Two of these hold up the top of a sheet-metal bracket that carries a robot's cable hose, one at each side of the arm, so 2,000 are needed a year. Measured from the casting's flat rim and the arm's middle plane, each stands on two M4 threads 11 mm apart, 44.5 mm out, and meets the bracket's upright cheek, whose outer face is 35 mm out and has two M3 threads 11 mm apart at a height of 204.5 mm. A cover's inner wall stands 51 mm out at the rim and 46 mm out at the top; bracket and hose, about 1 kg, are shaken with about 12 N as the arm starts and stops.

One bend joins an upright cheek to a flat rim, so this is a laser-cut strip of DC01 bent once and zinc plated. It needs no tool of its own.

The strip is 22 mm wide, enough for two screws 11 mm apart at each end, and 2.5 mm thick. With 6 N on each of the two stays and about 200 mm of height, the bending moment is 1.2 N·m. The section of 22 × 2.5²/6 = 23 mm³ then sees about 52 MPa.

The upright lies against the outside of the cheek, and the foot points outward, so a driver reaches the foot screws from above. The foot ends 50 mm from the middle, just inside the cover.

That makes the foot short: its 4.5 mm holes begin only about 2 mm from the bend. I drill them after bending, because a hole cut beforehand would be pulled out of round. The upper holes are 3.4 mm and far from the bend.

The part in build123d (millimetres):

```python
"""Stay, as it stands on the arm's +y side: y = 0 is the arm's middle plane, and z = 0 lies 237 mm below the casting's rim."""

from build123d import *

CLEAR = {3: 3.4, 4: 4.5, 5: 5.5, 6: 6.6, 8: 9}
TRAY_TOP = 237
HOOD_TOP = 457
HOOD_WALL = 2.5
SHEET_T = 1.5
BRACKET_TOP = HOOD_TOP - HOOD_WALL
CHEEK_Y = 35
STAY_W = 22
STAY_T = 2.5
STAY_TOE = 50
STAY_HOLES, STAY_FOOT_Y, STAY_SCREW_Z = (-5.5, 5.5), 44.5, BRACKET_TOP - 13
HANG = (Align.CENTER, Align.CENTER, Align.MAX)


def at_height(points, z, turn=Rot()):
    return [Pos(x, y, z) * turn for x, y in points]


def drill(places, diameter, depth):
    with Locations(*places):
        Cylinder(diameter / 2, depth, align=HANG, mode=Mode.SUBTRACT)


def bent_sheet(plane, *points, thickness=SHEET_T):
    """The section of a sheet whose middle runs through the points, bent on a radius of one thickness."""
    with BuildSketch(plane) as sketch:
        with BuildLine():
            FilletPolyline(*points, radius=1.5 * thickness)
        trace(line_width=thickness)
    return sketch.sketch


def stay_line():
    y, z = CHEEK_Y + STAY_T / 2, TRAY_TOP + STAY_T / 2
    return [(y, STAY_SCREW_Z + 7), (y, z), (STAY_TOE, z)]


with BuildPart() as stay:
    extrude(bent_sheet(Plane.YZ, *stay_line(), thickness=STAY_T), STAY_W / 2, both=True)
    drill(at_height([(x, STAY_FOOT_Y) for x in STAY_HOLES], TRAY_TOP + STAY_T), CLEAR[4], STAY_T)
    drill([Pos(x, CHEEK_Y, STAY_SCREW_Z) * Rot(90, 0, 0) for x in STAY_HOLES], CLEAR[3], STAY_T)

result = stay.part
```
